- Closes the right side of a robot's shoulder over its belt drive, against fingers, tools and thin wire (IP40).
- Datum: the casting's flat seam. Coordinates in mm, forward and up from the robot's foot centre.
- The seam's outer edge is a chain of arcs with common tangents: R57 about (100, 320); hollow R34.5 about (13, 350); R31.5 about (17, 281); R51.5 about (3, 251); R45.5 about (24, 256); hollow R45.5 about (111, 217).
- The casting has five M4 holes in the seam, tapped 9 mm deep, at (69.6, 360.3), (126.8, 277.2), (21, 210), (-38, 232.5) and (-28, 283.5).
- Inside, a motor shaft's end turns 10 mm above the seam.
- Nothing may stand more than 15 mm above the seam, screws included.
- The arm swings past people's hands during set-up: no sharp edges.
- Removed for belt service. 1,500 a year, in the robot's cream colour.

For 1,500 coloured shells a year with a curved outline, ABS moulding suits, in a plain two-plate mould.

The cover follows the seam's arcs and rises 14.5 mm, within the 15 mm allowed. Its walls are 2.4 mm, so the inside is 12.1 mm high and passes the motor shaft by 2.1 mm. A height of 13 mm would keep the shoulder narrower, but it would leave only 0.6 mm, which is too close. Over the motor the top is much like a disc of 43 mm radius; even held firmly all round, in ABS of 2,300 MPa it gives 0.012 mm per newton, so a hand that pushes with about 50 N would press the lower cover onto the turning shaft. At 14.5 mm, held so firmly, the top takes some 170 N before it touches. The side walls give a little, though: with an edge quite free to tilt, the top bends 2.5 times as far, 0.03 mm per newton, and takes some 70 N.

The sides lean in by 6.5 mm over the height, which softens the outline and releases freely from the mould. The top edge is rounded by 4 mm outside and 1.6 mm inside, so the wall stays even round the bend.

Five M4 pan head screws hold it, close to the edge. Each stands in a notch that opens outward, on a seat 2.6 mm above the seam. The heads stay well below the top face, the screws stay short, and the notches need no slides in the mould. Cut plain, the notches would have sharp rims, where hands must meet no sharp edge, so the rims are rounded by 1 mm. A cove of 0.8 mm between each notch's walls and its seat lets that rounding run all the way round, and leaves a flat 8.4 mm wide for the 8 mm screw head.

The model, in FreeCAD:

```python
"""Right turret cover."""

import math

import FreeCAD as App
import Part
from FreeCAD import Vector

SHOULDER = (100, 320)  # the shoulder's axis: forward of the foot's centre, and up from the foot
DRAFT = math.tan(math.radians(1.5))
CLEAR = {2.5: 2.9, 3: 3.4, 4: 4.5, 5: 5.5, 6: 6.6}


def polar(radius, angle, centre=(0, 0)):
    return centre[0] + radius * math.cos(math.radians(angle)), centre[1] + radius * math.sin(math.radians(angle))


def rim(arcs, inset, z):
    """The outline, at height z, of a counterclockwise chain of arcs and their common tangents."""
    arcs = [((x, y), r - inset) for x, y, r in arcs]
    normals = []
    for (a, ra), (b, rb) in zip(arcs, arcs[1:] + arcs[:1]):
        dx, dy = b[0] - a[0], b[1] - a[1]
        normals.append(math.degrees(math.atan2(dy, dx) - math.acos((ra - rb) / math.hypot(dx, dy))))
    edges = []
    for k, (centre, r) in enumerate(arcs):
        start, end = normals[k - 1], normals[k]
        sweep = (end - start) % 360 if r > 0 else -((start - end) % 360)
        following, next_r = arcs[(k + 1) % len(arcs)]
        points = [Vector(*polar(r, a, centre), z) for a in (start, start + sweep / 2, end)]
        edges.append(Part.Arc(*points).toShape())
        edges.append(Part.LineSegment(points[-1], Vector(*polar(next_r, end, following), z)).toShape())
    return Part.Wire(edges)


def tapered(arcs, *levels):
    """A solid through levels (height, inset) of one outline."""
    return Part.makeLoft([rim(arcs, inset, z) for z, inset in levels], True, True)


def edges_at(solid, z):
    """The edges that lie at height z."""
    return [edge for edge in solid.Edges if abs(edge.CenterOfMass.z - z) < 0.01]


SEAM_Y = 72
COVER_Y = 86.5  # leaves 2.1 over the turning motor shaft
COVER_WALL = 2.4
SKIRT = 6.5
NOTCH = 5
NOTCH_SEAT = 2.6
NOTCH_COVE = 0.8  # radius where a notch's walls meet its seat
NOTCH_RIM = 1  # radius on the notches' outer edges, which hands can touch
TURRET_FACE = [(*SHOULDER, 50.5), (13, 350, -41), (17, 281, 25), (3, 251, 45), (24, 256, 39), (111, 217, -52)]
TURRET_SCREWS = [(*polar(50.5, 127, SHOULDER), 127), (*polar(50.5, -58, SHOULDER), -58), (21, 210, -66), (-38, 232.5, 204), (-28, 283.5, 134)]  # forward, up, way out in degrees


def notches(screws, r, z0, z1, wall=0):
    """Screw recesses that open toward the cover's edge; with wall, the plastic round them."""
    return [tapered([(x, y, r + wall), (*polar(16, way, (x, y)), r + wall + 0.5)], (z0, 0), (z1, (z0 - z1) * DRAFT)) for x, y, way in screws]


def creases(solid):
    """The edges above the seam at which two faces meet at an angle."""
    sharp = []
    for edge in solid.Edges:
        middle = edge.valueAt((edge.FirstParameter + edge.LastParameter) / 2)
        if middle.z > 0.1:
            faces = solid.ancestorsOfType(edge, Part.Face)
            normals = [face.normalAt(*face.Surface.parameter(middle)) for face in faces]
            if normals[0].dot(normals[-1]) < 0.99:
                sharp.append(edge)
    return sharp


height = COVER_Y - SEAM_Y
halves = []
for wall in (0, COVER_WALL):
    inset, foot = wall * math.hypot(1, SKIRT / height), -1 if wall else 0
    half = tapered(TURRET_FACE, *[(z, inset - SKIRT * (1 - z / height)) for z in (foot, height - wall)])
    halves.append(half.makeFillet(4 - wall, edges_at(half, height - wall)))
skin, room = halves

inside = room.cut(notches(TURRET_SCREWS, NOTCH, -2, height, COVER_WALL - 0.2))
pins = [Part.makeCone((CLEAR[4] + 0.2) / 2, CLEAR[4] / 2, NOTCH_SEAT + 1, Vector(x, y, -1)) for x, y, way in TURRET_SCREWS]
recesses = [recess.makeFillet(NOTCH_COVE, edges_at(recess, NOTCH_SEAT)) for recess in notches(TURRET_SCREWS, NOTCH, NOTCH_SEAT, height + 1)]

outside = skin.cut(recesses)
outside = outside.makeFillet(NOTCH_RIM, creases(outside))  # only the notches' rims are still sharp

result = outside.cut([inside, *pins])
Part.show(result)
```
